- Leads 6 mm wood pellets down to a feed tube at the front of a grill. As much volume as the room allows; 6 litres wanted.
- Datum: centreline x, front of cart y, underside of head z.
- Feed tube: 50 mm, rising rearwards at 37° through y -6, z 81. Its top is open from 15 to 68 along the axis from there.
- Pellets need about 35° to run, also in the corners.
- A separate front plate rises square to the tube, then upright at y -103.6 from z 234.
- Side walls at x ±316.3. Lid underside at z 287.8.
- Rear limit y 52. A rain gutter fills y 22.8 to 50.6 above z 264.8, across the full width.
- A finger grid is screwed on at x ±207, y -40, z 270, square to a 40° face.
- Outdoors, dry inside; 2,000 a year.

Pellets that stop in a corner never reach the tube, so the slopes come before volume. Each side falls at 40°. Where it meets the steeper front plate, the valley still falls at about 35°. Slopes of 45° would cost about an eighth of the volume. As drawn it holds about 5.5 litres, short of the 6 wanted.

It is 1.2 mm 430 stainless, laser cut and folded: an upright back with the two slopes turned forward from it. At the bottom each slope ends in a vertical cheek that lies against the side of the tube, so pellets can only go into the window. The back is cut out to straddle the tube and is welded to it.

At the top the slopes turn into level decks at z 286, which reach the side walls and close the space beside the hopper. The slopes step back under the gutter. Two 3.8 mm pilots take the grid's tapping screws.

The part in FreeCAD (millimetres):

```python
"""Hopper. A back with two slopes. Each runs from a cheek on the auger tube up to a deck at the rim."""

from math import cos, pi, radians, sin, tan
import FreeCAD as App
import Part
from FreeCAD import Vector

T = 1.2
BEND = 2 * T  # outside radius of a plain bend
PILOT = 3.8
WIDTH = 635
OUT = WIDTH / 2
IN = OUT - T
NOSE_Y = -106
FEED_AT = (0, -6, 81)
FEED_ANGLE = 37
TUBE = 50
THROAT_X, THROAT_Z, HOPPER_SLOPE, HOPPER_BACK, HOPPER_TOP, HOPPER_SEAT = TUBE / 2 + T, 117, 40, 50.6, 286, 14.2
GRID_Z = 260
GRID_EAR = 26
GUTTER_Y = 24
GUTTER_Z = 266
GUTTER_RIM = 279
FEED = App.Placement(Vector(*FEED_AT), App.Rotation(Vector(1, 0, 0), FEED_ANGLE - 90))


def plane(origin, x, normal):
    """The placement whose local x and z axes point along x and normal."""
    return App.Placement(origin, App.Rotation(x, normal.cross(x), normal, "ZXY"))


XZ = plane(Vector(0, 0, 0), Vector(1, 0, 0), Vector(0, -1, 0))


def contour(*corners):
    """A polygon; a third number rounds that corner."""
    points = [Vector(c[0], c[1], 0) for c in corners]
    ends, arcs = [], []
    for i, c in enumerate(corners):
        p = points[i]
        if c[2:]:
            u = (points[i - 1] - p).normalize()
            v = (points[(i + 1) % len(points)] - p).normalize()
            half = u.getAngle(v) / 2
            start, end = p + u * (c[2] / tan(half)), p + v * (c[2] / tan(half))
            middle = p + (u + v).normalize() * (c[2] / sin(half) - c[2])
            ends.append((start, end))
            arcs.append([Part.Arc(start, middle, end).toShape()])
        else:
            ends.append((p, p))
            arcs.append([])
    edges = []
    for i, arc in enumerate(arcs):
        edges.append(Part.LineSegment(ends[i - 1][1], ends[i][0]).toShape())
        edges += arc
    return Part.Face(Part.Wire(edges))


def bent(place, path, start, end):
    """Sheet that follows path on place, from start to end across it. The metal lies left of the path."""
    ways = [(Vector(*b) - Vector(*a)).normalize() for a, b in zip(path, path[1:])]
    near, far = [], []
    for p, a, b in zip(path, ways[:1] + ways, ways + ways[-1:]):
        q = Vector(*p) + Vector(0, 0, 1).cross(a + b) * (T / (1 + a.dot(b)))
        radii = [(), ()] if a == b else [(BEND,), (T,)] if a.cross(b).z > 0 else [(T,), (BEND,)]
        near.append((*p, *radii[0]))
        far.append((q.x, q.y, *radii[1]))
    sheet = contour(*near, *far[::-1]).extrude(Vector(0, 0, end - start))
    sheet.Placement = place.multiply(App.Placement(Vector(0, 0, start), App.Rotation()))
    return sheet


def flange(a, b, up, tip):
    """A square flange toward up, whose outer corner runs from a to b; seen from up, its plate lies on the left. tip: the corners (along, height) of its free edge."""
    length, out = (b - a).Length, (b - a).cross(up)
    wall = contour((length, 3 * T), (0, 3 * T), *tip).extrude(Vector(0, 0, -T))
    wall.Placement = plane(a, b - a, out)
    return wall.fuse(bent(plane(b, out, a - b), [(-4 * T, 0), (0, 0), (0, 3 * T)], 0, length)).removeSplitter()


def hopper_x(z):
    """Where the underside of the hopper's slope lies at height z."""
    return THROAT_X + (z - THROAT_Z) / tan(radians(HOPPER_SLOPE))


def hopper_front_y(z):
    """Where the inside of the hopper's slanted front lies at height z."""
    return FEED_AT[1] + (HOPPER_SEAT - (z - FEED_AT[2]) * sin(radians(FEED_ANGLE))) / cos(radians(FEED_ANGLE))


HOPPER_FACE = NOSE_Y + BEND
HOPPER_KNEE = FEED_AT[2] + (hopper_front_y(FEED_AT[2]) - HOPPER_FACE) / tan(radians(FEED_ANGLE))
GRID_X, GRID_Y = hopper_x(GRID_Z) - T / sin(radians(HOPPER_SLOPE)), (HOPPER_FACE + GUTTER_Y - T) / 2
GRID_SEATS = [
    App.Placement(Vector(0, GRID_Y, GRID_Z), App.Rotation(Vector(0, 0, 1), turn))
    .multiply(App.Placement(Vector(GRID_X, 0, 0), App.Rotation(Vector(0, 1, 0), -HOPPER_SLOPE)))
    .multiply(App.Placement(Vector(GRID_EAR - 10, 0, 0), App.Rotation()))
    for turn in (180, 0)
]

back, deck, gutter = HOPPER_BACK + T, HOPPER_TOP - T, GUTTER_Y - T
on_slope = lambda z: (hopper_x(z), z)
along = lambda z: (z - THROAT_Z) / sin(radians(HOPPER_SLOPE)) - 4
low, high, mouth = THROAT_Z + 1, GUTTER_Z - BEND, hopper_front_y(THROAT_Z - 2)
way = Vector(cos(radians(HOPPER_SLOPE)), 0, sin(radians(HOPPER_SLOPE)))
foot = Vector(THROAT_X, back, THROAT_Z) + way * 4
slope = [(along(low), 3 * T), (along(low), back - mouth), (along(THROAT_Z + 4), back - hopper_front_y(THROAT_Z + 4)), (along(HOPPER_KNEE + 1), back - HOPPER_FACE),
         (along(deck - 1), back - HOPPER_FACE), (along(deck - 1), back - gutter), (along(high), back - gutter)]
toe = FEED.multVec(Vector(0, 5, HOPPER_SEAT))

# the opening for the auger tube in the back, open at the bottom
rise, tube_r = tan(radians(FEED_ANGLE)), TUBE / 2 + 0.2
tube_z = FEED_AT[2] + (HOPPER_BACK + T / 2 - FEED_AT[1]) * rise
tube_rise = tube_r / cos(radians(FEED_ANGLE)) + T / 2 * rise
arch = Part.Ellipse(Vector(0, back, tube_z + tube_rise), Vector(-tube_r, back, tube_z), Vector(0, back, tube_z))
jambs = Part.makePolygon([
    Vector(-tube_r, back, tube_z),
    Vector(-tube_r, back, 0),
    Vector(tube_r, back, 0),
    Vector(tube_r, back, tube_z),
])
opening = Part.Face(Part.Wire([Part.ArcOfEllipse(arch, -pi / 2, pi / 2).toShape()] + jambs.Edges)).extrude(Vector(0, -T, 0))

# the back ends where the bends to the slopes begin
edge_x = hopper_x(high + 6) - BEND
bottom_z = THROAT_Z - THROAT_X * way.z / way.x + BEND / way.x
edge_z = bottom_z + edge_x * way.z / way.x
back_sheet = Part.Face(Part.makePolygon([
    Vector(0, back, bottom_z),
    Vector(edge_x, back, edge_z),
    Vector(edge_x, back, GUTTER_RIM),
    Vector(-edge_x, back, GUTTER_RIM),
    Vector(-edge_x, back, edge_z),
    Vector(0, back, bottom_z),
])).extrude(Vector(0, -T, 0)).cut(opening)

cheek = Part.Face(Part.makePolygon([
    Vector(THROAT_X, mouth, THROAT_Z - 2),
    Vector(THROAT_X, toe.y, toe.z),
    Vector(THROAT_X, toe.y + (THROAT_Z - 8 - toe.z) / tan(radians(FEED_ANGLE)), THROAT_Z - 8),
    Vector(THROAT_X, back - 3 * T, THROAT_Z - 8),
    Vector(THROAT_X, back - 3 * T, THROAT_Z - 2),
    Vector(THROAT_X, mouth, THROAT_Z - 2),
])).extrude(Vector(-T, 0, 0))

side = (
    flange(foot, foot + way * along(high), Vector(0, -1, 0), slope)
    .fuse(bent(XZ, [on_slope(deck - 2), on_slope(deck), (IN, deck)], -gutter, -HOPPER_FACE))
    .removeSplitter()
    .fuse(bent(XZ, [(THROAT_X, THROAT_Z - 2), on_slope(THROAT_Z), on_slope(low + 1)], 3 * T - back, -mouth))
    .removeSplitter()
    .fuse(cheek)
    .removeSplitter()
)

hopper = back_sheet.fuse(side).removeSplitter().fuse(side.mirror(Vector(0, 0, 0), Vector(1, 0, 0)))
for seat in GRID_SEATS:
    axis = seat.Rotation.multVec(Vector(0, 0, 1))
    hopper = hopper.cut(Part.makeCylinder(PILOT / 2, 4 * T, seat.Base - axis * (2 * T), axis))

result = hopper.removeSplitter()
Part.show(result)
```
